The base closes the lower end of a floor jack's lifting cylinder, pins it to the frame and lets the oil in. Lengths run along the cylinder from the pin's axis.

- Frame: 24.85 mm pin between lugs 22 mm apart; a bar lies 20.1 mm below the pin's axis and, under the cylinder, ends 22 mm past that axis. The cylinder slopes up from the pin by 6 to 12°.
- Barrel: 57.15 mm outside, end face at 54 mm, internal thread M52x1.5 for 16 mm, honed 48 mm bore from 73 mm on.
- The retracted piston rests on the base at 82 mm.
- Oil port: M10x1, on a flat 28.6 mm from the cylinder's axis, at 45 mm, turned 38° from straight down, to the left as seen from the pin along the cylinder. A safety valve behind it needs a 9 mm bore, 32 mm deep, with a drill-point end.
- Pressure up to 700 bar, which is 127 kN. It presses the base on to its pin. At full stroke it pulls on the thread instead.
- 2,000 a year.

The base is turned from 42CrMo4, quenched and tempered to a yield of 750 MPa, because one piece has to be eye, thread and valve housing.

The eye is a tongue 21 mm wide and 36 mm deep. Its end is rounded with R14 and clears the bar below by about 1.4 mm at the steepest slope. Its 25 mm bore bears on the pin with 127 kN / (24.85 × 21) = 243 MPa. Above the tongue the body widens to 60.3 mm and gives the barrel a shoulder.

Past the thread, a 47.95 mm spigot enters the honed bore. A groove from 74 to 79.5 mm, 42.2 mm at its root, takes a 3.5 mm O-ring and a back-up ring. The O-ring is squeezed 17%. It sits ahead of the thread, so pressure never reaches the thread, which carries load only at full stroke: about 150 MPa in shear over 11 mm.

The port's flat is milled. From the 9 mm valve bore, a 6 mm drilling along the axis leads the oil to the piston.

CAD program (CadQuery, mm):

```python
"""Cylinder base: z runs along the cylinder from the pin's axis, and x points down in the jack."""

from math import radians, tan
import cadquery as cq

EYE_R = 18
EYE_W = 21
CLEVIS_D = 25
BORE = 48
BASE_D = 60.325
BASE_FROM = 36
BASE_TO = 54
BASE_SEAT = 82
BARREL_M = 52
BARREL_THREAD = 16
RELIEF = 3
BASE_GROOVE = (42.2, 74, 79.5)
PORT_AT = 45
PORT_TURN = 38
PORT_FLAT = 28.6
PORT_DEPTH = 32


def point(d):
    """The length of a 118 degree drill's point."""
    return d / 2 / tan(radians(59))


def eye(body, at, flats):
    """Mills a round end to a tongue, from z = flats[0] to flats[1], and bores it for a clevis pin."""
    sides = (
        cq.Workplane("XY", origin=(0, 0, sum(flats) / 2))
        .pushPoints([(0, s * (EYE_W / 2 + 10)) for s in (-1, 1)])
        .box(60, 20, flats[1] - flats[0])
    )
    pin = cq.Workplane("XZ", origin=(0, 0, at)).circle(CLEVIS_D / 2).extrude(100, both=True)
    return body.cut(sides).cut(pin)


def base_blank():
    r, m, end, spigot = BASE_D / 2, BARREL_M / 2, BASE_TO + BARREL_THREAD - 1, BORE / 2 - 0.025
    # the whole turned outline, from the eye's end to the piston's seat
    blank = (
        cq.Workplane("XZ")
        .moveTo(0, -EYE_R)
        .lineTo(EYE_R - 14, -EYE_R)
        .tangentArcPoint((EYE_R, 14 - EYE_R), relative=False)
        .lineTo(EYE_R, BASE_FROM)
        .lineTo(r - 4, BASE_FROM)
        .tangentArcPoint((r, BASE_FROM + 4), relative=False)
        .lineTo(r, BASE_TO - 1.5)
        .lineTo(r - 1.5, BASE_TO)
        .lineTo(m - 1.2, BASE_TO)
        .lineTo(m - 1.2, BASE_TO + RELIEF)
        .lineTo(m, BASE_TO + RELIEF)
        .lineTo(m, end - 1.2)
        .lineTo(m - 1.2, end)
        .lineTo(spigot, end)
        .lineTo(spigot, BASE_SEAT - 0.5)
        .lineTo(spigot - 0.5, BASE_SEAT)
        .lineTo(0, BASE_SEAT)
        .close()
        .revolve(360, (0, 0), (0, 1))
    )
    inside, z0, z1 = BASE_GROOVE
    groove = (
        cq.Workplane("XY", origin=(0, 0, z0))
        .circle(BORE / 2)
        .circle(inside / 2)
        .extrude(z1 - z0)
    )
    return blank.cut(groove)


body = eye(base_blank(), 0, (-EYE_R, BASE_FROM - 2))

# port: flat, tapped mouth and drilling, laid along x and turned into place
flat = cq.Workplane("XY", origin=(PORT_FLAT, 0, PORT_AT)).box(5, 30, 30, centered=(False, True, True))
port = (
    cq.Workplane("XZ")
    .polyline([
        (PORT_FLAT + 1, PORT_AT),
        (PORT_FLAT + 1, PORT_AT + 10 / 2),
        (PORT_FLAT - 10.5, PORT_AT + 10 / 2),
        (PORT_FLAT - 10.5, PORT_AT + 9 / 2),
        (PORT_FLAT - PORT_DEPTH, PORT_AT + 9 / 2),
        (PORT_FLAT - PORT_DEPTH - point(9), PORT_AT),
    ])
    .close()
    .revolve(360, (0, PORT_AT), (1, PORT_AT))
)
for tool in (flat, port):
    body = body.cut(tool.rotate((0, 0, 0), (0, 0, 1), PORT_TURN))

# drilling from the seat down to the port
feed = (
    cq.Workplane("XZ")
    .polyline([
        (0, BASE_SEAT + 1),
        (6 / 2, BASE_SEAT + 1),
        (6 / 2, PORT_AT + 2),
        (0, PORT_AT + 2 - point(6)),
    ])
    .close()
    .revolve(360, (0, 0), (0, 1))
)

result = body.cut(feed)
```
